Rear wall of a welded box column that carries a long cantilever beam. Cables enter the column here. Heights count from the floor, x from the column's middle.

- The wall stands on a foot plate at 247.7 mm, ends under a cap at 2,547.3 mm, and covers the ends of two side walls whose outer faces are 775 mm apart.
- The column bends forward with 36 kN m; this wall is on the pulled side, 564 mm from the front wall.
- A removable plate, 440 x 360 mm, centred at height 600, carries eight sockets in a row 308 mm long between the outer centres, with bodies 25 mm across that reach inward. Its M6 screws sit at x = -205, 0 and 205, heights 435 and 765 mm.
- Earth points at height 390: M8 at x = 110, M6 at x = -110 and -44 mm.
- 30 a year, in wet dust.

Eight sockets with their cables have to pass through a wall that is in tension, so the opening sets the weakest section. I make it 380 x 300 mm. That clears the row of sockets by over 20 mm at each end, admits a hand, and leaves at least 15 mm from its edge to the middle of each screw hole.

Beside the opening 395 mm of plate remain. The pull is 36 / 0.564 = 64 kN, so 12.7 mm plate carries 13 MPa there even if the side walls take none. The opening's corners have a radius of 25 mm, to keep stress from gathering in them.

12.7 mm also gives an M6 thread two diameters of length, so the cover's screws and the M8 earth bolt need no nuts inside a closed box. The two M6 earth screws come in from outside and hold in the wall too, but their wires lie inside, each lug under a nut. These nuts sit 60 mm below the opening, where a hand reaches them. Outline and opening are laser cut from S235, and the threads are finished in a jig before welding.

CAD program (CadQuery, mm):

```python
"""Column back, drawn flat: x from the column's middle, height above the floor along y, the outer face on z = 0."""

import cadquery as cq


def grid(xs, ys):
    return [(x, y) for x in xs for y in ys]


def pair(half, middle=0):
    return (middle + half, middle - half)


T13 = 12.7
T19 = 19.05
BASE_H = 203.2
SEAT_T = 25.4
FOOT_Z = BASE_H + SEAT_T
COL_W = 775
COL_TOP = 2560
WALL_Z, WALL_TOP = FOOT_Z + T19, COL_TOP - T13
DOOR_Z = 600
DOOR_OPENING = (380, 300)
DOOR_SCREWS = grid((-205, 0, 205), pair(165, DOOR_Z))
EARTH_Z = 390
MAIN_EARTH = (110, EARTH_Z)
COLUMN_EARTHS = grid((-110, -44), [EARTH_Z])

opening = (
    cq.Workplane("XY", origin=(0, DOOR_Z, 0))
    .rect(*DOOR_OPENING)
    .extrude(T13)
    .edges("|Z")
    .fillet(25)
)

wall = (
    cq.Workplane("XY", origin=(0, WALL_Z, 0))
    .box(COL_W, WALL_TOP - WALL_Z, T13, centered=(True, False, False))
    .cut(opening)
    .faces(">Z")
    .workplane(origin=(0, 0, 0))
    .pushPoints(DOOR_SCREWS + COLUMN_EARTHS)
    .hole(6)
    .faces(">Z")
    .workplane(origin=(0, 0, 0))
    .pushPoints([MAIN_EARTH])
    .hole(8)
)

result = wall
```
